A model servo is closed from below by a cover, which also holds the circuit board up against its stops. Origin: centre of the servo's underside, z up.

- Housing above: ends at z 2, outline 40.0 x 19.4 mm, opening 38.0 x 17.4, with a screw post in each corner.
- Four 2 mm screws enter from below at x ±7.7, y ±18. Their heads, 3.5 across and 0.8 high, mustn't stand out below z 0.
- Board: 17 mm wide, underside at z 2.5. Its stops are above it near both long edges, at y -0.6 and y 13.5. Solder tails reach down to z 1.9.
- Lead grommet: sits on the cover at z 2, in the middle of the +y end, 7.3 wide, reaching in to y 18.
- The cover comes off to reach the board's trimmer.
- 60,000 a year.

The cover has only 2 mm of height to work in. I mould it in PA6-GF30 with a floor of 1 mm, which leaves 0.9 mm under the solder tails.

At each corner a relief 1.2 mm deep takes the screw head, which then lies 0.4 mm inside the underside. That leaves 0.8 mm of plastic under the head, and it is in plain compression against the post.

Lips 0.3 mm high locate the cover in the opening. There is none at the lead's end, where the grommet's inner flange needs the room.

A board clamped between hard faces would rattle or bend with each moulding's scatter. Small cones on the lips, crushed by 0.04 mm as the screws close the case, would give too little: a 0.8 mm board is commonly sold to ±0.1 mm, so the thinnest would lie 0.06 mm clear of them and could rattle, even before the mouldings' own scatter.

So two strips of soft foam, 2 mm thick and 3 mm wide, press the board against its stops. They are stuck to the floor from y -2 to y 14, between 4.5 and 7.5 mm either side of the middle, where they miss the solder tails. The 1.5 mm between floor and board squeezes them by 0.5 mm, and still by 0.4 mm under the thinnest board. I ask the board's designer to keep these two strips of its underside, 3 x 16 mm each, free of parts, the trimmer above all.

The thickest board, 0.9 mm, comes down to z 2.4 and would bear on hard lips 0.4 mm high. At 0.3 mm they leave 0.1 mm for the mouldings' scatter.

The part in build123d (millimetres):

```python
"""Bottom cover."""

import math
from build123d import *

CASE_L = 40.4
CASE_W = 19.8
CORNER_R = 1
DRAFT = 0.5
SEAM_Z = 23.8
COVER_H = 2
RELIEF_H, COVER_EDGE_R = 1.2, 0.9
WALL = 1
SIDE_WALL = 1.35
LIP_T = 0.8
LIP_PLAY = 0.05
SCREW_X, SCREW_Y, POST_R = 7.7, 18, 2.1
SCREW_CLEAR_D = 2.2
LEAD_IN = 0.3
INSIDE_R = 0.3
DECK_Z, DECK_T = 21.8, 1.3
COVER_LIP_H = 0.3  # stays clear of the thickest board
UP = (Align.CENTER, Align.CENTER, Align.MIN)
CORNERS = [(sx * SCREW_X, sy * SCREW_Y) for sx in (1, -1) for sy in (1, -1)]


def level(z):
    return Plane.XY.offset(z)


def lean(height, angle=DRAFT):
    """How far a face at that angle moves sideways over a height."""
    return height * math.tan(math.radians(angle))


def extrude_drafted(amount, angle=DRAFT, outline=None, mode=Mode.ADD):
    """Extrudes a level sketch up or down; its walls lean in by the draft angle."""
    blocks = []
    for block in extrude(outline, amount=amount, dir=(0, 0, 1), mode=Mode.PRIVATE).solids():
        foot = block.faces().sort_by(Axis.Z)[0 if amount > 0 else -1]
        walls = [wall for wall in block.faces() if abs(wall.normal_at().Z) < 0.5]
        blocks.append(block.draft(walls, Plane(foot.center(), z_dir=(0, 0, amount)), angle))
    return add(blocks, mode=mode)


def room_outline(width, length, post_r):
    """The plan of a room in the case, with a screw post in each corner."""
    with BuildSketch(mode=Mode.PRIVATE) as plan:
        Rectangle(width, length)
        with Locations(*[(x + math.copysign(POST_R, x), y + math.copysign(POST_R, y)) for x, y in CORNERS]):
            RectangleRounded(2 * (POST_R + post_r), 2 * (POST_R + post_r), post_r, mode=Mode.SUBTRACT)
    return plan.sketch


def lip_outline(width, length):
    """Four straight lips inside a wall, which stop short of the screw posts."""
    with BuildSketch(mode=Mode.PRIVATE) as plan:
        with GridLocations(width - 2 * LIP_PLAY - LIP_T, 0, 2, 1):
            Rectangle(LIP_T, 2 * (SCREW_Y - POST_R - LEAD_IN))
        with GridLocations(0, length - 2 * LIP_PLAY - LIP_T, 1, 2):
            Rectangle(2 * (SCREW_X - POST_R - LEAD_IN), LIP_T)
    return plan.sketch


narrower = 2 * lean(SEAM_Z - COVER_H)
room_w, room_l = (size - 2 * SIDE_WALL + 2 * lean(DECK_Z - DECK_T - COVER_H) for size in (CASE_W, CASE_L))
with BuildPart() as cover:
    with BuildSketch(level(COVER_H)):
        RectangleRounded(CASE_W - narrower, CASE_L - narrower, CORNER_R - narrower / 2)
    extrude_drafted(-COVER_H, 1)
    fillet(cover.faces().sort_by(Axis.Z)[0].edges(), COVER_EDGE_R)
    # Corner reliefs for the screw heads
    with BuildSketch():
        with GridLocations(2 * (SCREW_X + POST_R), 2 * (SCREW_Y + POST_R), 2, 2):
            RectangleRounded(4 * POST_R, 4 * POST_R, POST_R)
    extrude_drafted(RELIEF_H, 2, mode=Mode.SUBTRACT)
    with Locations(*CORNERS):
        Cylinder(SCREW_CLEAR_D / 2, COVER_H, align=UP, mode=Mode.SUBTRACT)
    # Room for the board's underside and for two foam strips, stuck to the floor, that press the board up; the lips locate the cover
    inset = 2 * (LIP_PLAY + LIP_T)
    extrude(level(WALL) * room_outline(room_w - inset, room_l - inset, POST_R + WALL), amount=COVER_H - WALL, mode=Mode.SUBTRACT)
    fillet(cover.faces().filter_by(Plane.XY).sort_by(Axis.Z)[1].edges(), INSIDE_R)
    with BuildSketch(level(COVER_H)):
        add(lip_outline(room_w, room_l))
        with Locations((0, room_l / 2)):
            Rectangle(2 * SCREW_X, 4 * LIP_T, mode=Mode.SUBTRACT)
    extrude_drafted(COVER_LIP_H, 5)

result = cover.part
```
